Six times on each glass line a UCP210 pillow block carries the pivot of a swinging frame. It stands on a hollow section 80 mm wide with a wall of 5 or 8 mm, too thin to thread. Please design the seat between the two.

The block's foot is 206 x 60 mm, its two M16 x 40 bolts stand 159 mm apart, and the foot is 22 mm thick under their heads. The shaft runs across the hollow section, 57 mm above the foot, and must end up 77 mm above the section's top face. The inside of the section can't be reached.

At the worst place, beside a hydraulic ram at full pressure, the shaft pushes with 26 kN along the foot's length. Yearly need: 360.

The heights settle the thickness: 77 - 57 = 20 mm. A flat S235 plate of that thickness also gives the M16 bolts their thread. Of 40 mm, 22 are in the foot, so 18 mm engage, a little more than one diameter. That allows full tightening without reaching inside the tube.

The plate is 206 mm long like the foot, and 66 wide. This supports the 60 mm foot fully and leaves 7 mm on each side of the 80 mm tube for the weld. The corners are rounded to 5 mm.

It is laser-cut, and the two holes, 159 mm apart, are tapped in a jig. It is painted after welding.

The 26 kN act along the foot and are held by friction alone. Two M16 bolts at about 80 kN each, with a friction of 0.15, hold 24 kN. That falls just short, so beside the ram a stop must be welded to the hollow section against the foot.

CAD program (CadQuery, mm):

```python
"""Pivot pad."""

import cadquery as cq

PILLOWS = {25: (36.5, 140, 105, 38, 16, 68, 34, 10), 40: (49, 184, 137, 54, 19, 94, 56, 12),
           50: (57, 206, 159, 60, 22, 108, 62, 16), 60: (70, 241, 184, 70, 24, 136, 65, 16)}
PAD_THICK = 20
PAD_WIDTH = 66
PIVOT_D = 50


def pillow_bolts(bore):
    """Where a pillow block's bolts bear."""
    pitch = PILLOWS[bore][2]
    return [(-pitch / 2, 0), (pitch / 2, 0)]


def bearing_pad(bore, spare):
    return (
        cq.Workplane("XY")
        .box(PILLOWS[bore][1] + 2 * spare, PAD_WIDTH, PAD_THICK, centered=(True, True, False))
        .edges("|Z")
        .fillet(5)
        .faces(">Z")
        .workplane(origin=(0, 0, PAD_THICK))
        .pushPoints(pillow_bolts(bore))
        .hole(PILLOWS[bore][7])
    )


result = bearing_pad(PIVOT_D, 0)
```
